The drone's deck hangs between two rectangular aluminium tubes, held by M3 bolts that cross each tube from side to side. Tightened to 1 N m, a bolt pulls about 1.7 kN, which would fold the thin tube. We need something that carries this pull through the tube.

Measured from the tube's outer side face: the tube is 20 mm wide with 1.5 mm walls. The outer wall has a 6.0 mm hole and the inner wall a 3.4 mm hole on the same axis. The deck's flange lies against the far side. The bolt's head is 5.5 mm across and comes from the outer side. The part goes in from outside after the tube is finished, and must not fall through. It works outdoors, in wet and frost. Number needed: 160 a year.

The pull has to reach the inner wall without loading the outer one, so this is a flanged bush. Its shank is 18.5 mm long, the tube's 20 mm less one wall, and so it ends on the inside of the inner wall just as the flange meets the outer face.

The shank is 5.8 mm across for the 6.0 mm hole, with a 3.4 mm bore for the bolt. A 0.3 mm chamfer helps it in. That leaves the smallest section at the tip, 5.2 mm outside and 12.2 mm² in area: 1,700 N gives 140 MPa, well below the 240 MPa yield of 6061-T6.

The flange is 8 mm across and 1 mm thick. It covers the hole and gives the bolt's head a full seat. I turn the part from 8 mm bar, so the flange's rim needs no cut. Shank, shoulder and bore come in one set-up, and the flange is faced in a second. Clear anodising protects it from the wet.

The part in build123d (millimetres):

```python
"""Rail spacer. Goes through the rail's outer wall and bears on the inner one, so that a deck bolt doesn't crush the tube."""

from build123d import *

M3_CLEAR = 3.4
RAIL_W = 20
RAIL_WALL = 1.5
SPACER_D = 5.8
SPACER_LEN = RAIL_W - RAIL_WALL
SPACER_FLANGE = 8
SPACER_FLANGE_T = 1
SPACER_LEAD_IN = 0.3
CUT = Mode.SUBTRACT


def annulus(outer, inner, plane=Plane.XY):
    with BuildSketch(plane) as sketch:
        Circle(outer / 2)
        Circle(inner / 2, mode=CUT)
    return sketch.sketch


with BuildPart() as spacer:
    extrude(annulus(SPACER_D, M3_CLEAR), amount=-SPACER_LEN)
    chamfer(spacer.edges().group_by(Axis.Z)[0].sort_by(SortBy.RADIUS)[-1], SPACER_LEAD_IN)
    extrude(annulus(SPACER_FLANGE, M3_CLEAR), amount=SPACER_FLANGE_T)

result = spacer.part
```
